Three glass groups behind the iris of a cine lens need a common mount that screws into the lens's moving tube from behind. All distances run forward from the tube's rear face.

- Tube: thread M35 x 0.5 from 0 to 5.7 mm, relief to a shoulder at 7.0 mm. Centring bores of 33.4 mm lie at 7 to 11 and 17 to 20.5 mm.
- The iris starts at 20.5 mm.
- Glass: 29.96 mm in diameter, 67 g in all. The front group seats at 18.2 mm on its front face, clear diameter 28.4 mm. The stack ends at -4.0 mm.
- Retainer, from behind: thread M31 x 0.5, 2.2 mm long, with a 29.8 mm nose 0.8 mm long.
- Behind -1.1 mm the part runs inside a 33.8 mm bore, closed by a lip at -7.4 mm.
- 2,000 sets of glass are mounted a year.

All three groups have one diameter, so one straight 30 mm bore takes them and their spacers. It gives the glass 0.04 mm of play. The cell is turned from 6061 aluminium and anodised black.

The glass loads from behind against a 0.8 mm front lip with a 28.4 mm opening. At the other end, a short M31 thread and its relief take the retainer.

Outside, the M35 thread is 6 mm long and its front end stops on the tube's shoulder. Ahead of it a 33.35 mm pilot reaches into both centring bores with 0.05 mm of play; two lands apart hold the axis better than one. The wall round the glass is 1.7 mm.

At 26 mm long the cell ends at 19.0 mm, clear of the iris, and at -7.0 mm, clear of the rear lip. Two notches in the rear face take a spanner.

CAD program (CadQuery, mm):

```python
"""Rear cell. z runs forward from the cell's rear face, which lies 7.0 mm behind the tube's."""

import cadquery as cq

FRONT_D = 80
EDGE = 0.2
SLIP = 0.05
CELL_SEAT = 33.4
NOTCH_W, NOTCH_DEPTH = 1.5, 0.8
REAR_THREAD = 35
REAR_RETAINER_D = 31
INNER_RELIEF = 0.2
CELL_LIP = 0.8
REAR_CELL_L = 26
BORE, CLEAR = 30, 28.4

seat_r = (CELL_SEAT - SLIP) / 2
thread_r = REAR_THREAD / 2
retainer_r = REAR_RETAINER_D / 2
relief_r = (REAR_RETAINER_D + INNER_RELIEF) / 2
bore_r = BORE / 2
clear_r = CLEAR / 2

# Half section as (radius, z)
REAR_CELL = [
    (seat_r - EDGE, 0), (seat_r, EDGE),
    (seat_r, 8),
    (thread_r - 0.4, 8), (thread_r, 8 + 0.4),
    (thread_r, 14),
    (seat_r, 14),
    (seat_r, REAR_CELL_L - 0.3), (seat_r - 0.3, REAR_CELL_L),
    (clear_r, REAR_CELL_L),
    (clear_r, REAR_CELL_L - CELL_LIP),
    (bore_r, REAR_CELL_L - CELL_LIP),
    (bore_r, 2.9 + 0.5), (bore_r + 0.5, 2.9),
    (relief_r, 2.9),
    (relief_r, 2),
    (retainer_r, 2),
    (retainer_r, 0),
]

body = cq.Workplane("XZ").polyline(REAR_CELL).close().revolve(360, (0, 0, 0), (0, 1, 0))
notch = cq.Workplane("XY").box(FRONT_D, NOTCH_W, 2 * NOTCH_DEPTH)

result = body.cut(notch)
```
